In a sewage valve a rubber sealing ring sits in a groove round the bore. This part holds the ring in place from inside and lines the bore.

Measured from the groove's floor, with "up" toward the gate:
- Below the floor the body has a hole 55.00 in diameter and 9 deep, ending at a shoulder round the 50 mm outlet bore.
- The ring's inner diameter is 53.8 when free, and its pocket's outer wall is 63. It stands 8.2 high.
- The gate slides across at 7, and at 6.8 under pressure. It must never touch this part.
- The only way in is the inlet bore, 56 in diameter.
- It must hold without screws in the flow, and come out again with hand tools when the ring is worn.

A plain sleeve does the job, turned from 304 tube to resist sewage. Its 50 bore matches the outlet bore.

The outside is 55.03, a grip of 0.03 in the body's hole, and it still passes the 56 inlet. A short taper at the lower end starts it straight. One diameter serves both the press seat and the rubber, which it stretches from 53.8.

It stands 6 above the groove's floor. That supports most of the ring's height and leaves 1 mm to the gate, or 0.8 when pressure pushes the gate down.

For removal, the lower end is bored to 53 for a depth of 3.5. This leaves a ledge 1.5 wide for a puller's claws or a drift. The wall there is 1 mm, and 2.5 elsewhere.

The model, in OpenSCAD:

```openscad
// Seat retainer. A sleeve that lines the bore, backs the seat and keeps its foot in the groove; it stays clear of the gate.

$fn = 192;

BORE = 50;
CHAMFER = 0.5;
GATE_T = 6;
RECESS_Z = -10;
SLEEVE_D = 55;
SLEEVE_L = 9;
RETAINER_GRIP = 0.03;
RETAINER_GAP = 1;
LEAD_IN = 0.4;
PULLER_D = 53;  // a ledge in the sleeve's end for a puller or drift
PULLER_L = 3.5;
RETAINER_H = -GATE_T / 2 - RETAINER_GAP - RECESS_Z;

r = (SLEEVE_D + RETAINER_GRIP) / 2;
bore = BORE / 2;
end = -SLEEVE_L;
top = RETAINER_H;
c = CHAMFER;

rotate_extrude()
    polygon([
        [bore, end + PULLER_L],
        [PULLER_D / 2, end + PULLER_L],
        [PULLER_D / 2, end],
        [r - LEAD_IN, end],
        [r, end + 3 * LEAD_IN],
        [r, top - c],
        [r - c, top],
        [bore + c, top],
        [bore, top - c]
    ]);
```
